- Carries the left side of a drone's removable tail fairing on the frame.
- Datum: x aft from the aircraft's middle, z up from the ground. The part lies in the plane 345 mm left of the middle.
- Frame: a clamp 8 mm wide round a cross tube at x 190, z 230. Its collar is 31 mm across, and its jaws reach forward.
- Fixings: M3 threads in the jaws at x 172, from above at z 245.5 and from below, through a floor panel whose underside is at z 212.5.
- Skin: 1.5 mm ASA, curved, closing to a trailing edge near x 227. It is fixed to this part for good.
- The tail's seam is at x 187. Above z 230 a separate cover meets it there and needs support just inside the seam.
- An 8 mm motor cable crosses at x 210.5, z 230.
- The tail comes off rearward for service. Air load, vibration, rain. 100 a year.

The rib must match a curved skin on one side and a machined clamp on the other. Printed PA12 follows both without a tool, and it bonds to the ASA along its whole edge. The outline stays 0.2 mm inside the skin for adhesive.

The rib is 10 mm wide, to give the bond some land. A slot of 15.8 mm radius, open forward, clears the collar by 0.3 mm, so the tail slides straight back once its screws are out. A narrower slot runs on from it to the motor cable and ends in a 5 mm radius round it.

Two tabs, 3.5 mm thick, reach forward past the threads at x 172: one on top of the upper jaw, one under the floor panel. One screw in each holds the rib against lift and twist.

Above z 230 the rib runs 4 mm past the seam, under the cover's edge. Below, it ends within 0.5 mm of the seam.

CAD program (FreeCAD, mm):

```python
"""Tail rib outer left."""

import math
import FreeCAD as App
import Part
from FreeCAD import Vector

M3_CLEAR = 3.4
RAIL_Z = 230
CROSS_X = {-1: -178, 1: 190}
CLAMP_W = 8
CLAMP_R = 15.5
CLAMP_TAB = 18
PLATE_T, STRINGER_T, DECK_T = 2.66, 3, 2
BAY_Y = 196
BAY_OUT = BAY_Y + PLATE_T
TRAY_W = 139.4
STRINGER_Y = BAY_OUT + TRAY_W
INNER_Y = BAY_Y - CLAMP_W / 2
OUTER_Y = STRINGER_Y + STRINGER_T + CLAMP_W / 2
DECK_Z, SHELF_Z = RAIL_Z - CLAMP_R - DECK_T, RAIL_Z + CLAMP_R
DECK_CLAMPS = ((-1, OUTER_Y), (1, OUTER_Y), (1, INNER_Y))
WING = [(0, -342, 308, 296, 410, 172, 0.26, 0.55), (66, -330, 302, 290, 404, 173, 0.28, 0.56), (130, -306, 290, 278, 388, 176, 0.31, 0.60),
        (200, -278, 270, 262, 360, 184, 0.36, 0.66), (265, -252, 250, 249, 328, 192, 0.42, 0.74), (320, -229, 234, 239, 302, 198, 0.50, 0.82),
        (355, -215, 224, 234, 284, 202, 0.60, 0.87), (378, -207, 218, 231, 271, 206, 0.78, 0.89), (393, -202, 214, 230, 258, 210, 0.95, 0.90)]
CROWN_X = 30
KEEL_X = -50
SKIN = 1.5
BOND = 0.2
NOSE_SEAM = -183
TAIL_SEAM = 187
SEAM_X = {-1: NOSE_SEAM, 1: TAIL_SEAM}
RIB_LAP = 4
TAB_T = 3.5
REAR_LEAD_X = 210.5


def block(x0, x1, y0, y1, z0, z1):
    """A box between two values on each axis."""
    corner = Vector(min(x0, x1), min(y0, y1), min(z0, z1))
    return Part.makeBox(abs(x1 - x0), abs(y1 - y0), abs(z1 - z0), corner)


def belt(circles, y):
    """The outline of a belt round circles (x, z, radius), given anticlockwise."""
    pairs, edges = list(zip(circles, circles[1:] + circles[:1])), []
    turns = [math.atan2(b[1] - a[1], b[0] - a[0]) - math.acos((a[2] - b[2]) / math.dist(a[:2], b[:2])) for a, b in pairs]
    rim = lambda c, t: Vector(c[0] + c[2] * math.cos(t), y, c[1] + c[2] * math.sin(t))
    for (a, b), t, u in zip(pairs, turns, turns[1:] + turns[:1]):
        edges.append(Part.LineSegment(rim(a, t), rim(b, t)).toShape())
        edges.append(Part.Arc(rim(b, t), rim(b, t + (u - t) % math.tau / 2), rim(b, u)).toShape())
    return Part.Face(Part.Wire(edges))


def aerofoil(y, lead, trail, trail_z, top, bottom, blunt, full):
    """Points round one station of the wing, from its leading edge over the crown and back along the belly."""
    def quarter(edge, crest, rise, run):
        a, d = Vector(edge[0], y, edge[1]), Vector(crest[0], y, crest[1])
        b, c = a + Vector(0, 0, rise * (d.z - a.z)), d + Vector(run * (a.x - d.x), 0, 0)
        return [a * (1 - t) ** 3 + b * (3 * t * (1 - t) ** 2) + c * (3 * t * t * (1 - t)) + d * t ** 3 for t in (k / 7 for k in range(8))]
    nose, tail, crown, keel = (lead, RAIL_Z), (trail, trail_z), (CROWN_X, top), (KEEL_X, bottom)
    return (quarter(nose, crown, blunt, max(blunt, 0.45))[:-1] + quarter(tail, crown, blunt, max(blunt, 0.45))[:0:-1]
            + quarter(tail, keel, full, full)[:-1] + quarter(nose, keel, full, full)[:0:-1])


def even(rows, count, distance):
    """Rows at even steps, on curves that pass through the given ones and never overshoot them."""
    steps = [distance(a, b) for a, b in zip(rows, rows[1:])]
    rates = [[(v - u) / h for u, v in zip(a, b)] for a, b, h in zip(rows, rows[1:], steps)]
    slopes = [rates[0], *([2 * p * q / (p + q) if p * q > 0 else 0 for p, q in zip(a, b)] for a, b in zip(rates, rates[1:])), rates[-1]]
    out = []
    for i in range(count):
        s, k = i * sum(steps) / (count - 1), 0
        while k < len(steps) - 1 and s > steps[k]:
            s, k = s - steps[k], k + 1
        t, h = s / steps[k], steps[k]
        out.append([(1 + 2 * t) * (1 - t) ** 2 * a + t * (1 - t) ** 2 * h * p + t * t * (3 - 2 * t) * b + t * t * (t - 1) * h * q
                    for a, b, p, q in zip(rows[k], rows[k + 1], slopes[k], slopes[k + 1])])
    return out


def spline(points, start, finish):
    """A cubic spline with one unit of parameter between points and the given end derivatives."""
    n = len(points) - 1
    factors, values = [0.0], [start]
    for i in range(1, n):
        factor = 1 / (4 - factors[-1])
        values.append(((points[i + 1] - points[i - 1]) * 3.0 - values[-1]) * factor)
        factors.append(factor)
    slopes = [finish]
    for factor, value in zip(factors[::-1], values[::-1]):
        slopes = [value - slopes[0] * factor, *slopes]
    third = 1 / 3
    poles = [points[0], points[0] + start * third]
    for i in range(1, n):
        poles.append((points[i] - slopes[i] * third) * 2.0 - (points[i - 1] + slopes[i - 1] * third))
    poles += [points[n] - finish * third, points[n]]
    curve = Part.BSplineCurve()
    curve.buildFromPolesMultsKnots(poles, [4] + [1] * (n - 1) + [4], [float(i) for i in range(n + 1)], False, 3)
    return curve.toShape()


def closed_curve(points):
    """A smooth ring through the points, in two halves."""
    half, ring = len(points) // 2, [*points, *points[:2]]
    way = lambda i: (ring[i + 1] - points[i - 1]) * 0.5
    return Part.Wire([spline(ring[i:i + half + 1], way(i), way(i + half)) for i in (0, half)])


def wing(inset=0.0):
    """The whole body as one solid, or what lies so far inside its skin."""
    rows = [(-y, *rest) for y, *rest in WING[:0:-1]] + WING
    rings = [aerofoil(*row) for row in even(rows, 31, lambda a, b: math.hypot(b[0] - a[0], b[4] - a[4]))]
    sections = []
    for k, ring in enumerate(rings):
        before, after, points = rings[max(k - 1, 0)], rings[min(k + 1, len(rings) - 1)], []
        for i, point in enumerate(ring):
            along, across = ring[(i + 1) % len(ring)] - ring[i - 1], after[i] - before[i]
            inward = Vector(along.z, 0, -along.x)
            inward.normalize()
            points.append(point + inward * (inset * math.hypot(1, across.dot(inward) / across.y)))
        sections.append(closed_curve(points))
    return Part.makeLoft(sections, True, False, False, 8)


def tab_seat(end, y):
    """A rib's lower tab lies under the deck, or straight under a clamp that the deck doesn't reach."""
    return DECK_Z + DECK_T * ((end, abs(y)) not in DECK_CLAMPS)


end = 1
y = -OUTER_Y

seam, half = SEAM_X[end] - end * 0.5, CLAMP_W / 2 + 1
seat, screw = tab_seat(end, y), CROSS_X[end] - end * CLAMP_TAB

rib = wing(SKIN + BOND).common(block(SEAM_X[end] - end * RIB_LAP, end * 400, y - half, y + half, 0, 500))
rib = rib.cut(block(seam, 0, y - half, y + half, 0, RAIL_Z))
for circles in ([(CROSS_X[end], RAIL_Z, CLAMP_R + 0.3), (0, RAIL_Z, CLAMP_R + 0.3)],
                [(CROSS_X[end], RAIL_Z, 6), (REAR_LEAD_X, RAIL_Z, 5)]):
    rib = rib.cut(belt(circles, y - 10).extrude(Vector(0, 20, 0)))

for low, wide in ((seat - TAB_T, half), (SHELF_Z, half - 1.2)):
    tip = screw - end * 5
    tab = block(seam, tip, y - wide, y + wide, low, low + TAB_T)
    corners = [e for e in tab.Edges
               if abs(e.CenterOfMass.x - tip) < 1e-4 and abs(e.CenterOfMass.z - low - TAB_T / 2) < 1e-4
               and abs(e.Length - TAB_T) < 1e-4]
    tab = tab.makeFillet(wide - 1, corners)
    rib = rib.fuse(tab).removeSplitter()
    rib = rib.cut(Part.makeCylinder(M3_CLEAR / 2, TAB_T, Vector(screw, y, low)))

result = rib.removeSplitter()
Part.show(result)
```
